Air has to be let out of a brake caliper through a small valve that a mechanic opens with a spanner.

The port, with depths from the face of its 14 mm boss:
- M8 x 1.25 thread, 12 mm deep.
- 6.8 mm drill to 14 mm, then its 118° point.
- A 3 mm passage, whose edge lies 15.1 mm deep.

The valve must:
- shut off 70 bar of DOT 4 at the passage;
- pass air and fluid when opened by half a turn, still held by its thread;
- lead the fluid out through its own end, into a soft hose of about 5 mm bore, and hold a rubber cap there;
- shut again many times, in an aluminium seat;
- resist salt spray.

20,000 are needed a year.

Shutting and venting can share one hollow screw. It is turned from 12 mm hexagon bar in free-cutting steel 11SMnPb30, with cone and thread in one chucking so that they run true, then cross drilled and plated.

The tip is a 90° cone, from 2 to 5.8 mm. It is steeper than the drill's point, so it seals on a line at the edge of the 3 mm passage. At 70 bar the fluid pushes back with only 7 x 7.1 mm² = 50 N.

Above the cone a 5.8 mm nose leaves 0.5 mm all round in the 6.8 mm hole. Half a turn lifts the cone by 0.6 mm. Fluid then passes up beside the nose, into a 1.5 mm cross hole and out through the 2.5 mm bore.

About 8 mm of thread is engaged. A 6.4 mm relief parts it from the hexagon, which stays 1.4 mm clear of the boss, so the cone always seats first. The nipple has a 6 mm barb above a 5 mm neck, for hose and cap.

The part in CadQuery (millimetres):

```python
"""Bleed screw. z runs from its tip out to the nipple; shut, the tip lies 15.6 mm deep from the boss's face."""

from math import cos, radians, tan
import cadquery as cq

BLEED_PORT = (8, 1.25, 12, 14)
BLEED_TIP_D, BLEED_NOSE, BLEED_RELIEF, BLEED_AF, BLEED_HEX = 2, (5.8, 5.8), (6.4, 14.8), 12, (17, 21)
BLEED_BORE, BLEED_CROSS = (2.5, 3.2), (1.5, 3.9)  # diameter, from the tip
NIPPLE_NECK = (5, 2)
NIPPLE_D = 6
NIPPLE_L = 6.5
POINT = tan(radians(31))  # a 118 degree drill's cone, per mm of radius


def turned(profile):
    """A profile of corners (r, z), revolved about z."""
    return cq.Workplane("XZ").polyline(profile).close().revolve(360, (0, 0, 0), (0, 1, 0))


BLEED_END = BLEED_HEX[1] + NIPPLE_L
NIPPLE = [(NIPPLE_NECK[0] / 2, BLEED_HEX[1]), (NIPPLE_NECK[0] / 2, BLEED_HEX[1] + NIPPLE_NECK[1]), (NIPPLE_D / 2, BLEED_HEX[1] + NIPPLE_NECK[1]),
          (NIPPLE_D / 2, BLEED_HEX[1] + NIPPLE_NECK[1] + 1), (NIPPLE_NECK[0] / 2, BLEED_END)]
BLEED_STEM = [(BLEED_TIP_D / 2, 0), (BLEED_NOSE[0] / 2, (BLEED_NOSE[0] - BLEED_TIP_D) / 2), (BLEED_NOSE[0] / 2, BLEED_NOSE[1]),
              (BLEED_PORT[0] / 2, BLEED_NOSE[1] + (BLEED_PORT[0] - BLEED_NOSE[0]) / 2), (BLEED_PORT[0] / 2, BLEED_RELIEF[1]),
              (BLEED_RELIEF[0] / 2, BLEED_RELIEF[1]), (BLEED_RELIEF[0] / 2, BLEED_HEX[0])]

r, low = BLEED_BORE[0] / 2, BLEED_BORE[1]
hexagon = (
    cq.Workplane("XY")
    .workplane(offset=BLEED_HEX[0])
    .polygon(6, BLEED_AF / cos(radians(30)))
    .extrude(BLEED_HEX[1] - BLEED_HEX[0])
)
bore = turned([(0, low - r * POINT), (r, low), (r, BLEED_END), (0, BLEED_END)])
cross = (
    cq.Workplane("YZ")
    .center(0, BLEED_CROSS[1])
    .circle(BLEED_CROSS[0] / 2)
    .extrude(BLEED_AF / 2, both=True)
)
screw = turned([(0, 0), *BLEED_STEM, *NIPPLE, (0, BLEED_END)]).union(hexagon).cut(bore).cut(cross)

result = screw
```
